- Upper half of a lathe's tailstock: guides the quill that holds the centre.
- Datum: quill axis; x from the front of the barrel toward the tail.
- Quill Ø90, sliding 180 mm, with 10 kN thrust along x and 5 kN of work weight. A lock screw M16 comes from behind at x 60, a key screw from below at x 80. Two Ø6 ball oilers are pressed in on top, at x 150 and 330.
- End cap at x 455: four M8 on Ø112.
- Base: flat joint 170 below the axis, 270 wide. The body shifts 8 mm sideways each way, pushed by two opposed M16 screws at x 270, 194 below the axis, and must stay square. Two M16 bolts come up at x 405, 50 either side. The base stands on the bed, 315 below the axis, and ends at x 435.
- Clamp: a shaft, Ø30 and Ø18, parallel to the quill and 143 below it, lifts an eye bolt (head 28 x 50) at x 205, which grips under the bed. An M8 screw from the front, at x 366, keeps the shaft endwise.
- Coolant and chips; 120 a year.

The quill's fit decides how well the centre holds, so I want a long bore in a stiff, damped body: sand-cast iron, stress-relieved, bored and honed over the full 455 mm. The barrel leaves 20 mm of iron at the quill's sides and 15 below, bevelled to 7 at the front edge.

The barrel stands 100 mm ahead of the foot, so the centre can reach over the slides. The foot runs from x 100 to 425 and widens to 168 mm at the joint. Thrust tries to lift its front, and the base's with it, off the bed: 10 kN × 315 mm / 230 mm puts 13.7 kN on the eye bolt, which has a slot of its own through the foot.

Under the joint a tongue, 60 mm wide, hangs down between the two set-over screws. A shallower tenon, 148 mm long and 10 deep, crosses the foot and keeps the body square while it shifts.

The foot is hollow between barrel and clamp shaft, and core openings reach the joint face. A boss thickens the rear wall for the lock screw's thread.

The part in FreeCAD (millimetres):

```python
"""Tailstock body."""

import FreeCAD as App
import Part
from FreeCAD import Vector
from math import cos, radians, sin

PITCH = {4: 0.7, 5: 0.8, 6: 1, 8: 1.25, 10: 1.5, 12: 1.75, 16: 2, 20: 2.5, 24: 3}
CORE = {4: 3.3, 5: 4.2, 6: 5, 8: 6.8, 10: 8.5, 12: 10.2, 16: 14, 20: 17.5, 24: 21}
RUN = 0.05
WAYS = {"X": Vector(1, 0, 0), "Y": Vector(0, 1, 0), "Z": Vector(0, 0, 1)}


def point_at(axis, at, place):
    u, v = place
    return {"X": Vector(at, u, v), "Y": Vector(u, at, v), "Z": Vector(u, v, at)}[axis]


def polar(radius, angle):
    return radius * cos(radians(angle)), radius * sin(radians(angle))


def circle_of(d, count, start=0):
    return [polar(d / 2, start + 360 * k / count) for k in range(count)]


def grid(us, vs):
    return [(u, v) for u in us for v in vs]


def prism(axis, a, b, points):
    corners = [point_at(axis, a, p) for p in points]
    face = Part.Face(Part.makePolygon([*corners, corners[0]]))
    return face.extrude(WAYS[axis] * (b - a))


def block(x0, x1, y0, y1, z0, z1, r):
    """A block whose edges along Z have the radius r."""
    box = Part.makeBox(x1 - x0, y1 - y0, z1 - z0, Vector(x0, y0, z0))
    middle = (z0 + z1) / 2
    return box.makeFillet(r, [e for e in box.Edges if abs(e.CenterOfMass.z - middle) < 1e-3])


def cylinders(axis, a, b, d, places):
    return [Part.makeCylinder(d / 2, abs(b - a), point_at(axis, a, place), WAYS[axis] * (b - a)) for place in places]


def tapped(axis, face, to, size, places):
    """Blind threads from a face; the core hole runs three pitches further."""
    way = 1 if to > face else -1
    end = to + way * 3 * PITCH[size]
    return cylinders(axis, face, to, size, places) + cylinders(axis, face, end, CORE[size], places)


BARREL_OILERS = grid((150, 330), (0,))
BARREL = 455
TAIL_JOINT = -170
QUILL_D = 90
QUILL_KEY_X = 80
QUILL_LOCK_X = 60
ECCENTRIC_AXIS = (0, -143)
EYE_X = 205
SET_OVER_AT = (270, -194)
TAIL_CAP_HOLES = circle_of(112, 4, 45)
BODY_BOLTS = grid((405,), (-50, 50))
CROSS_TENON = (74, 10)
TAIL_HOLES = (179, 366)


def tailstock_body_casting():
    x, z = SET_OVER_AT

    barrel = Part.makeBox(BARREL, 130, 126, Vector(0, -65, -60))
    for level, radius in ((-60, 14), (66, 22)):
        edges = [e for e in barrel.Edges
                 if abs(e.Length - BARREL) < 1e-3 and abs(e.CenterOfMass.z - level) < 1e-3]
        barrel = barrel.makeFillet(radius, edges)
    barrel = barrel.cut(prism("Y", -65, 65, [(0, -60), (45, -60), (0, -52)]))

    half = [(84, TAIL_JOINT), (84, TAIL_JOINT + 3), (52, -72), (52, -55)]
    foot = prism("X", 100, 425, half + [(-u, v) for u, v in reversed(half)])
    foot = foot.makeFillet(30, [e for e in foot.Edges
                                if abs(e.Length - 325) < 1e-3 and abs(e.CenterOfMass.z + 72) < 1e-3])

    # tongue for the set-over screws
    tongue = block(x - 25 + RUN, x + 25 - RUN, -30, 30, z - 20, TAIL_JOINT, 7)
    # keeps the body square
    tenon = block(x - 25 + RUN, x + 25 - RUN, -CROSS_TENON[0], CROSS_TENON[0],
                  TAIL_JOINT - CROSS_TENON[1], TAIL_JOINT, 7)
    lock_boss = cylinders("Y", 60, 85, 40, [(QUILL_LOCK_X, 0)])[0]

    casting = barrel
    for piece in (foot, tenon, tongue, lock_boss):
        casting = casting.fuse(piece).removeSplitter()

    casting = casting.cut(block(114, 411, -38, 38, -118, -68, 10))
    for x0, x1 in ((114, 165), (310, 350)):
        casting = casting.cut(block(x0, x1, -52, 52, TAIL_JOINT, -110, 10))
    return casting.removeSplitter()


cuts = [
    *cylinders("X", 0, BARREL, QUILL_D, [(0, 0)]),
    *cylinders("Y", 0, 85, 16, [(QUILL_LOCK_X, 0)]),
    *cylinders("Z", -60, 0, 10, [(QUILL_KEY_X, 0)]),
    *tapped("X", BARREL, BARREL - 21, 8, TAIL_CAP_HOLES),
    *cylinders("X", 150, EYE_X, 18, [ECCENTRIC_AXIS]),
    *cylinders("X", EYE_X, 425, 30, [ECCENTRIC_AXIS]),
    block(EYE_X - 14.1, EYE_X + 14.1, -25.1, 25.1, TAIL_JOINT, -112, 5),
    *cylinders("Y", -90, 0, 8, [(x, ECCENTRIC_AXIS[1]) for x in TAIL_HOLES]),
    *cylinders("Y", -90, -45, 26, [(x, ECCENTRIC_AXIS[1]) for x in TAIL_HOLES]),
    *cylinders("Z", 0, 66, 6, BARREL_OILERS),
    *tapped("Z", TAIL_JOINT, TAIL_JOINT + 24, 16, BODY_BOLTS),
]

body = tailstock_body_casting()
for tool in cuts:
    body = body.cut(tool)

result = body.removeSplitter()
Part.show(result)
```
